Users need a spike to break the foil inside a cartridge's nozzle, and it should live on the gun. It folds away under the barrel and swings half a turn to point forward.

It turns on a vertical rivet with a 4 mm shoulder, 8.3 mm behind the front cup's face and under its lowest point. A wave washer under the rivet's head will press the spike against the cup; the rivet's length will follow your thickness. The cup's face has a ring 1.2 mm proud. Swung out, the point must reach at least 80 mm ahead of that ring, through a spout opening of about 4 mm, and push with 30 N. Folded back, it lies along the barrel, whose ribs come to 0.3 mm above the level of the cup's underside. There is 200 mm of length there. It gets wet and sticky. Yearly need: 300,000.

One piece of wire can be both spike and hinge. The 2 mm wire is curled at one end into an eye with a 4.4 mm bore, which turns freely on the 4 mm shoulder. A small bend at the neck brings the shank back in line with the eye's centre, so the spike points straight ahead and folds straight back.

From eye to point it measures 101 mm. Less the 8.3 mm to the face and the ring, that leaves about 91 mm of reach. Folded, it lies flat against the cup's level and clears the ribs by 0.3 mm.

Held at the eye and guided by the spout, a 2 mm steel wire buckles at π² × 206,000 × 0.785/101² = 156 N, well above 30 N, and it passes a 4 mm opening easily. C45 wire is pointed, bent and zinc plated. The eye's inside radius, just over one wire diameter, suits plain wire bending.

The part in CadQuery (millimetres):

```python
"""Puncture wire. The eye is centred on the origin."""

from math import cos, radians, sin
import cadquery as cq

WIRE_D, WIRE_L, WIRE_POINT, WIRE_EYE_R = 2, 101, 0.6, 3.2
WIRE_NECK, WIRE_CURL = 60, 290  # bends of the eye


def eye_point(angle):
    return WIRE_EYE_R * cos(radians(angle)), WIRE_EYE_R * sin(radians(angle))


neck_x = 2 * WIRE_EYE_R * sin(radians(WIRE_NECK))
neck_mid = (
    neck_x - WIRE_EYE_R * sin(radians(WIRE_NECK / 2)),
    WIRE_EYE_R * (1 - cos(radians(WIRE_NECK / 2))),
)
eye_start = 90 - WIRE_NECK

path = (
    cq.Workplane("XY")
    .moveTo(WIRE_L, 0)
    .lineTo(neck_x, 0)
    .threePointArc(neck_mid, eye_point(eye_start))
    .threePointArc(eye_point(eye_start + WIRE_CURL / 2), eye_point(eye_start + WIRE_CURL))
)
wire = (
    cq.Workplane("YZ", origin=(WIRE_L, 0, 0))
    .circle(WIRE_D / 2)
    .sweep(path)
    .faces(">X")
    .edges()
    .chamfer(WIRE_POINT)
)

result = wire
```
